At the free end of a robot's 20 mm knee shaft, an end plate must keep a bearing's inner ring and a thin sealing washer in place against a side thrust of up to 300 N. The shaft's end has a central M5 thread for a class 12.9 cap screw tightened to about 8 kN; the ring, 29.7 mm across, is flush with that end, and the washer against it is 0.5 mm thick with a 21.3 mm bore and must be centred. All this lies in a 47 mm bore that ends 12.8 mm beyond the shaft, and 40 plates are needed a year.

Under the screw's head the pressure is 8,000 N on about 33 mm², or 240 MPa. Soft aluminium would settle there and the screw would loosen, so the plate is 42CrMo4, blackened against rust. Everything on it is round, so it is turned from bar.

A spigot 0.5 mm high, as thick as the sealing washer, seats on the shaft's end. It gives the screw's force a solid path into the shaft, so the thin washer isn't crushed. At 21.2 mm across it also centres the washer, with 0.1 mm of play.

The plate outside it is 28 mm across. That reaches well over the inner ring and still stays inside the ring's 29.7 mm, clear of whatever stands still. It is 4 mm thick, and with the screw's 5 mm head the stack ends 9.5 mm beyond the shaft, inside the bore. The bore for the screw is 5.5 mm, and the outer edge is chamfered.

The part in CadQuery (millimetres):

```python
"""Knee washer."""

import cadquery as cq

LEAD_IN = 0.4  # chamfer of bores and spigots
CLEARANCE = {2.5: 2.9, 2.9: 3.4, 3: 3.4, 4: 4.5, 5: 5.5}
BEARINGS = {"688": (8, 16, 5, 10.6), "6801": (12, 21, 5, 14.9), "6803": (17, 26, 5, 19.9), "6804": (20, 32, 7, 23.8), "6805": (25, 37, 7, 28.8), "NJ204": (20, 47, 14, 29.7)}  # bore, outside, width, inner ring

KNEE_BEARING = "NJ204"  # an opposed pair of roller bearings, 22 kN static: the overhung rod puts 12 kN on the nearer one
SEALING_WASHER = (44, 0.5, 0.2)  # outside, thickness, and its gap to the bearing's outer ring
KNEE_ROOT = 0.6  # the ground fillet where the knee shaft grows out of its lever
KNEE_WASHER = (28, 4)  # the end plate at the shaft's other end


def knee_washer():
    """It seats on the shaft's end, and its spigot centres the sealing washer."""
    spigot, thick = BEARINGS[KNEE_BEARING][0] + 2 * KNEE_ROOT, SEALING_WASHER[1]
    return (
        cq.Workplane("XY")
        .circle(spigot / 2)
        .extrude(thick)
        .faces(">Z")
        .workplane()
        .circle(KNEE_WASHER[0] / 2)
        .extrude(KNEE_WASHER[1])
        .faces(">Z")
        .edges()
        .chamfer(LEAD_IN)
        .faces(">Z")
        .workplane()
        .hole(CLEARANCE[5])
    )


result = knee_washer()
```
